An upright 8 mm stainless shaft in a rover swings about 9.5° each way. A self-aligning bearing holds it near the top and carries its weight; this piece, about 104 mm lower, keeps it upright. It mounts in a 3 mm fibreboard floor that has a 12.2 mm hole for it and an M3 screw hole 11 mm to each side. The shaft is lowered in from above during assembly and must be free to slide when the floor flexes. A landing presses it sideways with up to 49 N. The place is dry but dusty, nobody will oil it, and 50 are needed a year.

Slow, small swings without oil suit plain acetal on ground steel. The bore is 8.1 mm: 0.1 mm of play over 104 mm lets the shaft lean by only 0.06°, yet it slides freely when the floor moves. About 5 mm of the bore bears, so 49 N gives 49 / (8 × 5) = 1.2 MPa, which is light for acetal.

Fibreboard alone would wear under the shaft. A 12 mm spigot fills the floor's thickness and passes the side load to the board, and a 30 mm flange, 3 mm thick, rests on top and takes the two M3 screws.

The bore has a 1 mm chamfer at the top, so the shaft finds its way in from above. The piece is turned from bar, with spigot and bore finished in one chucking to keep them concentric; the screw holes are drilled in a jig.

The model, in build123d:

```python
"""Pivot bush. The upright shaft's lower bearing; the upper one aligns itself to it. z = 0 lies on the floor's top face."""

from build123d import *

M3_CLEAR = 3.4
LEAD_IN = 0.5
BUSH_D = 12
BUSH_L = 3
BUSH_FLANGE_D = 30
BUSH_FLANGE_T = 3
BUSH_BORE = 8.1
BUSH_LEAD = 1
BUSH_SCREW_Y = 11


def outline(points, plane=Plane.XZ):
    with BuildSketch(plane) as sketch:
        with BuildLine():
            Polyline(*points, close=True)
        make_face()
    return sketch.sketch


body, flange, bore = BUSH_D / 2, BUSH_FLANGE_D / 2, BUSH_BORE / 2
with BuildPart() as bush:
    revolve(outline([(bore, -BUSH_L), (body - LEAD_IN, -BUSH_L), (body, LEAD_IN - BUSH_L), (body, 0), (flange, 0), (flange, BUSH_FLANGE_T),
                     (bore + BUSH_LEAD, BUSH_FLANGE_T), (bore, BUSH_FLANGE_T - BUSH_LEAD)]), Axis.Z)
    with GridLocations(0, 2 * BUSH_SCREW_Y, 1, 2):
        Hole(M3_CLEAR / 2)

result = bush.part
```
